- Carries a tilting camera head and its servo inside a clear dome of 42.8 mm inner radius. 50 a year.
- Datum: dome centre; x out through the dome, y to port, z up. The tilt axis is y.
- Bears on a ring at x = −36, of bore Ø83, with four M3 screws on a radius of 44.5 mm at −15°, 55°, 125° and 195° from y toward z. A tray is clamped behind; its Ø80 window ends below at a flat sill at z = −23.
- Head: ends at y = ±33, with Ø3 pins in flanged bushes of Ø4.5 outside. The flanges are 0.75 mm thick and lie between head and fork.
- Servo: axis at x = −42, z = 0; 8 mm wide; tabs at y = 21.5, with 2.2 mm tapping screws at z = −7.9 and 20.4.
- Its Ø44 gear turns at y = 29 to 32.5 and meets a gear on the head at 21 mm radius.
- Leads pass near y = −27.5, z = 0.
- 0.18 N m at most from the servo; dry air.

Fork, flange and servo lugs point three ways, which would mean several set-ups on a mill. Printed in PA12 they are one piece, with only the two bush seats reamed in line.

The flange is a 2 mm disc of Ø97 between seat and tray. Two arms reach forward to the tilt axis, with inner faces at y = ±34, 1 mm clear of the head, which leaves 0.25 mm of play beside each bush's flange. They are 4.5 mm thick and taper from 18 mm high at the root to a rounded tip of 4.2 mm radius. The tip stays about 4 mm from the dome.

The gear force is 0.18 / 0.021 = 8.6 N. Over 36 mm it bends one arm's root with about 1.3 N/mm². The disc under the arm bears more: the 8.6 × 36 = 310 N mm pull one half of the 18 mm root forward and push the other back, with 310 / 12 = 26 N each. About 5 mm from the seat's edge, on a strip 9 mm wide and 2 mm thick, that makes 26 × 5 / 6 = 22 N/mm², about half of what printed PA12 holds.

A slot of 4.7 × 46 mm lets the gear through the disc, and a Ø12 hole passes the leads. The servo's lugs stand behind the disc, inside the tray's window, with Ø1.7 pilots for the tapping screws.

The model, in FreeCAD:

```python
"""Camera frame."""

import math
import FreeCAD as App
import Part
from FreeCAD import Vector

M3_CLEAR = 3.4
TAPPING_PILOT = 1.7
DOME_Z = 11
SEAT_SPIGOT = 25
BULKHEAD_D, BULKHEAD_T, BULKHEAD_SCREW_R, BULKHEAD_ANGLES = 97, 2, 44.5, (-15, 55, 125, 195)
BULKHEAD_X = -DOME_Z - SEAT_SPIGOT
GEAR_Y = 29
GEAR_W = 3.5
TEETH = 42
MODULE = 1
PIVOT_BUSH_D = 4.5
FORK_Y = 34
FORK_T = 4.5
FORK_ROOT = 18
FORK_TIP_R = 4.2
SERVO_FRONT = 5.5
SERVO_BACK = -18
SERVO_W = 8
TAB_Z = -5
TAB_HOLE = 2.4
SPLINE_H = 2.5
SERVO_SCREWS = (SERVO_FRONT + TAB_HOLE, SERVO_BACK - TAB_HOLE)
TILT_SERVO_X = -TEETH * MODULE
TILT_SERVO_Y = GEAR_Y - SPLINE_H
SERVO_LUG = 6
HEAD_WAY_D = 12
HEAD_WAY_Y = -27.5
TRAY_X = BULKHEAD_X - BULKHEAD_T

X = Vector(1, 0, 0)
Y = Vector(0, 1, 0)


def polar(r, angle):
    return r * math.cos(math.radians(angle)), r * math.sin(math.radians(angle))


def bulkhead():
    disc = Part.makeCylinder(BULKHEAD_D / 2, BULKHEAD_T, Vector(TRAY_X, 0, 0), X)
    holes = []
    for angle in BULKHEAD_ANGLES:
        y, z = polar(BULKHEAD_SCREW_R, angle)
        holes.append(Part.makeCylinder(M3_CLEAR / 2, BULKHEAD_T + 2, Vector(TRAY_X - 1, y, z), X))
    return disc.cut(holes)


def fork(side):
    y = side * FORK_Y
    root_low = Vector(BULKHEAD_X, y, -FORK_ROOT / 2)
    tip_low = Vector(0, y, -FORK_TIP_R)
    tip_high = Vector(0, y, FORK_TIP_R)
    root_high = Vector(BULKHEAD_X, y, FORK_ROOT / 2)
    outline = Part.Wire([
        Part.LineSegment(root_low, tip_low).toShape(),
        Part.Arc(tip_low, Vector(FORK_TIP_R, y, 0), tip_high).toShape(),
        Part.LineSegment(tip_high, root_high).toShape(),
        Part.LineSegment(root_high, root_low).toShape(),
    ])
    return Part.Face(outline).extrude(Vector(0, side * FORK_T, 0))


tab_face = TILT_SERVO_Y + TAB_Z
solids = [fork(side) for side in (1, -1)]
cuts = [Part.makeCylinder(PIVOT_BUSH_D / 2, BULKHEAD_D, Vector(0, -BULKHEAD_D / 2, 0), Y)]

for x, way in zip(SERVO_SCREWS, (1, -1)):  # lugs for the tilt servo
    corner = Vector(TRAY_X - SERVO_W, tab_face, -x - way * 0.8 - SERVO_LUG / 2)
    solids.append(Part.makeBox(SERVO_W, SERVO_LUG, SERVO_LUG, corner))
    cuts.append(Part.makeCylinder(TAPPING_PILOT / 2, SERVO_LUG + 2, Vector(TILT_SERVO_X, tab_face - 1, -x), Y))

# for the gear and the leads
gear_way_w = GEAR_W + 1.2
gear_way_h = (TEETH + 4) * MODULE
cuts.append(Part.makeBox(BULKHEAD_T + 2, gear_way_w, gear_way_h,
                         Vector(TRAY_X - 1, GEAR_Y + GEAR_W / 2 - gear_way_w / 2, -gear_way_h / 2)))
cuts.append(Part.makeCylinder(HEAD_WAY_D / 2, BULKHEAD_T + 2, Vector(TRAY_X - 1, HEAD_WAY_Y, 0), X))

result = bulkhead().multiFuse(solids).cut(cuts).removeSplitter()
Part.show(result)
```
